A power system's controller slides out by hand while the system runs. Design its carrier; 300 a year, dry room, dark finish. Datum: middle of bay, on its floor, 12 mm behind the outer face of the front panels; floor and cage begin at y 3; y rearward, z up, mm.

- Cage: inside x ±53.5, height 41.5; rear wall y 148 is the stop. Entry must be self-finding.
- Main board: clinch standoffs (4.2 holes) at x ±40, y 26/132.
- Front plane y -12, centres (x,z): jack 17.4 x 28 (33,20.6); plugs 42.4 x 6.1 (-18,9.65) and 14.9 x 6.1 (13.5,9.65); display 32 x 12 (-20,30.5); 6 mm keys x 4/12, z 27/35; 3 mm lamps x -43, z 26.5/31/35.5; clinch standoffs x -45/18, z 20.
- Spring catch inside the right wall: 3 mm stud holes at y 62/72, z 23. Its 8 mm high tongue works through the wall at y 14 to 32. At the front, the leaf swings in to x 47.

Every port, key and board of the controller hangs on this one piece, so I fold it from a single 1 mm sheet of mild steel DC01, laser cut, bent and powder coated.

- Behind its front face the tray is 106 mm wide and 41 mm high, with 0.5 mm to the cage at each side and above. The front face stays outside the cage and is 42.5 mm high.
- Lips on the rear edges of floor and walls turn inward at 15°. They give about 2 mm of lead for a hand that aims badly, and their tips at y 148 are the stop.
- The top rear corners of the walls are chamfered 4 mm for the same reason.
- The front face runs from x -50.5 to 46. It ends 1 mm short of the catch's inward swing, so a finger can work the leaf beside it.
- Windows are 1 mm larger than the ports, keys and display, which allows for paint and soldering tolerance.
- An opening 12 mm high in the right wall, y 11 to 34, frees the catch's tongue.

CAD program (FreeCAD, mm):

```python
"""Controller tray."""

import FreeCAD as App
import Part
from FreeCAD import Vector
from math import cos, radians, sin, sqrt

THIN = 1.0
FRONT = -12
CLINCH = 4.2
PLAY = 1  # of a painted window round what stands in it
CASE_W = 106
CASE_H = 41


def grid(us, vs):
    return [(u, v) for u in us for v in vs]


PCB_T = 1.6
PLUG_H = 6.1
CONTROLLER_D = 148
CAGE_H = 43
MAIN_POSTS = grid((-40, 40), (26, 132))
MAIN_BOARD_Z = 5
FACE_Z = MAIN_BOARD_Z + PCB_T
DISPLAY_POSTS = grid((-45, 18), [20])
LCD_AT, LCD_SIZE, KEY = (-20, 30.5), (33, 13), 6
KEYS, LAMPS = grid((4, 12), (27, 35)), grid([-43], (26.5, 31, 35.5))
JACK_X = 33
JACK_SIZE = (17.4, 28, 28)
ALARM_X, ALARM_POLES, SERIAL_X, SERIAL_POLES = -18, 16, 13.5, 5
LEAF_Z = 23
LEAF_STUDS = (62, 72)
TONGUE_Y = (14, 32)
LEAD_L = 8
LEAD_ANGLE = 15

X, Y, Z = Vector(1, 0, 0), Vector(0, 1, 0), Vector(0, 0, 1)


def flange(corner, inward, run, height, t):
    """A bend and its leg, standing on the outer corner line."""
    r = 2 * t

    def at(u, v):
        return corner + inward * u + Z * v

    outer, inner = r - r * sqrt(0.5), r - t * sqrt(0.5)
    edges = [
        Part.Arc(at(0, r), at(outer, outer), at(r, 0)).toShape(),
        Part.LineSegment(at(r, 0), at(r, t)).toShape(),
        Part.Arc(at(r, t), at(inner, inner), at(t, r)).toShape(),
        Part.LineSegment(at(t, r), at(t, height)).toShape(),
        Part.LineSegment(at(t, height), at(0, height)).toShape(),
        Part.LineSegment(at(0, height), at(0, r)).toShape(),
    ]
    return Part.Face(Part.Wire(edges)).extrude(run)


def plug_width(poles):
    return 2.5 * poles + 2.4


def lead_in(root, inward, width):
    """A lip on the rear edge of a thin sheet, turned inward."""
    tilt = radians(LEAD_ANGLE)
    r = 2 * THIN
    across = inward.cross(Y)
    corner = root - across * (width / 2)

    def at(u, v):
        return corner + Y * u + inward * v

    def on_bend(radius, angle):
        return at(radius * sin(angle), r - radius * cos(angle))

    rise = (LEAD_L - r * sin(tilt)) * sin(tilt) / cos(tilt)
    tip = (LEAD_L, r - r * cos(tilt) + rise)
    outer_tip = at(*tip)
    inner_tip = at(tip[0] - THIN * sin(tilt), tip[1] + THIN * cos(tilt))
    edges = [
        Part.Arc(at(0, 0), on_bend(r, tilt / 2), on_bend(r, tilt)).toShape(),
        Part.LineSegment(on_bend(r, tilt), outer_tip).toShape(),
        Part.LineSegment(outer_tip, inner_tip).toShape(),
        Part.LineSegment(inner_tip, on_bend(THIN, tilt)).toShape(),
        Part.Arc(on_bend(THIN, tilt), on_bend(THIN, tilt / 2), at(0, THIN)).toShape(),
        Part.LineSegment(at(0, THIN), at(0, 0)).toShape(),
    ]
    return Part.Face(Part.Wire(edges)).extrude(across * width)


half, rear = CASE_W / 2, CONTROLLER_D - LEAD_L
start = FRONT + 2 * THIN

floor = Part.makeBox(
    CASE_W - 4 * THIN, rear - start, THIN, Vector(2 * THIN - half, start, 0)
).fuse(lead_in(Vector(0, rear, 0), Z, 88))

wall = flange(Vector(-half, start, 0), X, Y * (rear - start), CASE_H, THIN)
top_rear = [
    e
    for e in wall.Edges
    if e.BoundBox.YMin > rear - 0.01 and e.BoundBox.ZMin > CASE_H - 0.01
]
wall = wall.makeChamfer(4, top_rear)
wall = wall.fuse(lead_in(Vector(-half, rear, CASE_H / 2), X, 26))

front = flange(Vector(2.5 - half, FRONT, 0), Y, X * 96.5, CAGE_H - 0.5, THIN)
tray = floor.fuse([wall, wall.mirror(Vector(0, 0, 0), X), front]).removeSplitter()


# Front openings
def window(x, z, width, height):
    return Part.makeBox(width, THIN, height, Vector(x - width / 2, FRONT, z - height / 2))


def front_hole(x, z, diameter):
    return Part.makeCylinder(diameter / 2, THIN, Vector(x, FRONT, z), Y)


openings = [window(*LCD_AT, *LCD_SIZE)]
openings += [window(x, z, KEY + PLAY, KEY + PLAY) for x, z in KEYS]
openings += [front_hole(x, z, 3.6) for x, z in LAMPS]
openings += [front_hole(x, z, CLINCH) for x, z in DISPLAY_POSTS]
openings.append(
    window(JACK_X, FACE_Z + JACK_SIZE[2] / 2, JACK_SIZE[0] + PLAY, JACK_SIZE[2] + PLAY)
)
for x, poles in ((ALARM_X, ALARM_POLES), (SERIAL_X, SERIAL_POLES)):
    openings.append(window(x, FACE_Z + PLUG_H / 2, plug_width(poles) + PLAY, PLUG_H + PLAY))
tray = tray.cut(openings)

# Floor holes
tray = tray.cut([Part.makeCylinder(CLINCH / 2, THIN, Vector(x, y, 0)) for x, y in MAIN_POSTS])

# Leaf studs and tongue opening in the right wall
tongue = (TONGUE_Y[0] - 3, TONGUE_Y[1] + 2)
leaf = [Part.makeCylinder(3 / 2, THIN, Vector(half - THIN, y, LEAF_Z), X) for y in LEAF_STUDS]
leaf.append(
    Part.makeBox(THIN, tongue[1] - tongue[0], 12, Vector(half - THIN, tongue[0], LEAF_Z - 12 / 2))
)
tray = tray.cut(leaf)

result = tray
Part.show(result)
```
